- Output member of a planetary gear: three planets turn it, and it turns a ball spline nut that carries a robot's arm.
- Datum: front face, z to the rear.
- Spline nut: 30 mm body reaching in to z = 53. Its flange and a 5 mm stop plate lie against the front, with four M4 screws on 19 mm radius at 45 degrees and two 4 mm dowels on the same radius at 0 and 180.
- Bearing pair 50 x 72, 24 wide, from z = 13.5; its inner ring needs a 57 mm abutment behind. A locknut M50 x 1.5, 10 wide, clamps it from the front.
- Planets: 12 mm wide, on 30 mm radius, from z = 74, with 1 mm thrust washers. Their pins have 8 mm shanks, 12 long.
- Loads: 30 N m, perhaps all on one planet; 80 N m of tilt.
- Housing round it: 66 mm bore to z = 55, then 86.
- 200 a year.

One planet may take the full 30 N m, which is 1000 N on a pin that sticks out of a blind hole. That asks for steel, and the thread and bearing seat ask for a good one: 42CrMo4, turned.

From the front come the M50 thread, an undercut of 47.5 mm for its run-out, the 50 mm seat and the 57 mm abutment. Thread, seat and the 30 mm bore are cut in one chucking, so the arm turns true to its bearings. With that bore the wall at the seat is 10 mm.

The rear flange is 78 mm across and 16 thick. It leaves 5 mm of metal outside the pins and 4 mm of air in the housing. The pins' holes are 13 deep and finished with the boring head, measured from the bore, because the planets share load only if they are well placed.

The dowels carry 30 N m / 38 mm = 790 N each. Their holes are reamed through the nut's own flange, so that both share the load.

CAD program (CadQuery, mm):

```python
"""Carrier."""

import math
import cadquery as cq

PITCH = {2: 0.4, 2.5: 0.45, 3: 0.5, 4: 0.7, 5: 0.8, 6: 1, 8: 1.25, 9.73: 0.907, 10: 1.5, 12: 1}  # 9.73 is G1/8, 12 is M12 x 1
LEAD_IN = 0.5
UNDERSIZE = 0.02
SHIM = 0.5
RUN_OUT = 2

MODULE = 0.8
SUN_TEETH = 30
PLANET_TEETH = 45
ORBIT = MODULE * (SUN_TEETH + PLANET_TEETH) / 2
MAIN_BEARING, MAIN_ABUTMENT = (50, 72, 12), 57  # 7910
HOUSING_X = 36
HOUSING_L = 58
MAIN_BEARING_X = HOUSING_X + SHIM  # the pair seats on the housing's shoulder; the shim, under the retainer, takes up the pair's width
DOG_T = 5
RING_X, RING_RECESS = HOUSING_X + HOUSING_L, 3
GEAR_X = RING_X + RING_RECESS
NUT_D = 30
NUT_FLANGE_T = 7
NUT_SCREW_R = 19
NUT_X = 4
NUT_NOSE_L = 7
DOG_X = NUT_X + NUT_NOSE_L + NUT_FLANGE_T
NUT_DOWEL, NUT_DOWEL_L = 4, 20  # two of them take the torque from the carrier to the nut; the carrier is reamed through the flange of its own nut, and the two stay a pair
CARRIER_X, THRUST_WASHER, LOCKNUT = DOG_X + DOG_T, (10, 24, 1), (50, 1.5, 64, 10)
CARRIER_L = GEAR_X - THRUST_WASHER[2] - CARRIER_X
CARRIER_SHOULDER, CARRIER_FLANGE = MAIN_BEARING_X + 2 * MAIN_BEARING[2] - CARRIER_X, CARRIER_L - 16
CARRIER_OUT = [(LOCKNUT[0], 0, 11.5), (47.5, 11.5, 14.5), (MAIN_BEARING[0], 14.5, CARRIER_SHOULDER), (MAIN_ABUTMENT, CARRIER_SHOULDER, CARRIER_FLANGE), (78, CARRIER_FLANGE, CARRIER_L)]
CARRIER_IN = [(NUT_D, 0, CARRIER_L)]
PIN_SHANK = 8
PIN_SHANK_L = 12
CARRIER_TAP, CARRIER_TAP_L = 4, 11
CARRIER_DOWEL_L = NUT_DOWEL_L - NUT_FLANGE_T - DOG_T + 1


def contour(steps, edge=LEAD_IN, inside=False):
    """Radius and height along turned steps, with a chamfer on each corner that stands out."""
    side, points = -1 if inside else 1, []
    for k, (d, z0, z1) in enumerate(steps):
        rise = [side * (d - steps[n][0]) / 2 if 0 <= n < len(steps) else math.inf for n in (k - 1, k + 1)]
        c0, c1 = (min(edge, r) if r > 0 else 0 for r in rise)
        points += [(d / 2 - side * c0, z0), (d / 2, z0 + c0), (d / 2, z1 - c1), (d / 2 - side * c1, z1)]
    return [p for k, p in enumerate(points) if k == 0 or math.dist(p, points[k - 1]) > 1e-6]


nut_face = cq.Workplane("XY")
gear_face = cq.Workplane("XY", origin=(0, 0, CARRIER_L))

carrier = (
    cq.Workplane("XZ")
    .polyline(contour(CARRIER_OUT) + contour(CARRIER_IN, inside=True)[::-1])
    .close()
    .revolve(360, (0, 0, 0), (0, 1, 0))
)

# tapped holes, with the tap drill's run-out below the thread
carrier = (
    carrier.copyWorkplane(nut_face)
    .polarArray(NUT_SCREW_R, 45, 360, 4)
    .circle(CARRIER_TAP / 2)
    .cutBlind(CARRIER_TAP_L)
    .copyWorkplane(nut_face)
    .polarArray(NUT_SCREW_R, 45, 360, 4)
    .circle((CARRIER_TAP - PITCH[CARRIER_TAP]) / 2)
    .cutBlind(CARRIER_TAP_L + RUN_OUT * PITCH[CARRIER_TAP])
)

# reamed dowel holes
carrier = (
    carrier.copyWorkplane(nut_face)
    .polarArray(NUT_SCREW_R, 0, 360, 2)
    .circle((NUT_DOWEL - UNDERSIZE) / 2)
    .cutBlind(CARRIER_DOWEL_L)
)

# bores for the planet pins
carrier = (
    carrier.copyWorkplane(gear_face)
    .polarArray(ORBIT, 0, 360, 3)
    .circle(PIN_SHANK / 2)
    .cutBlind(-(PIN_SHANK_L + 1))
)

result = carrier
```
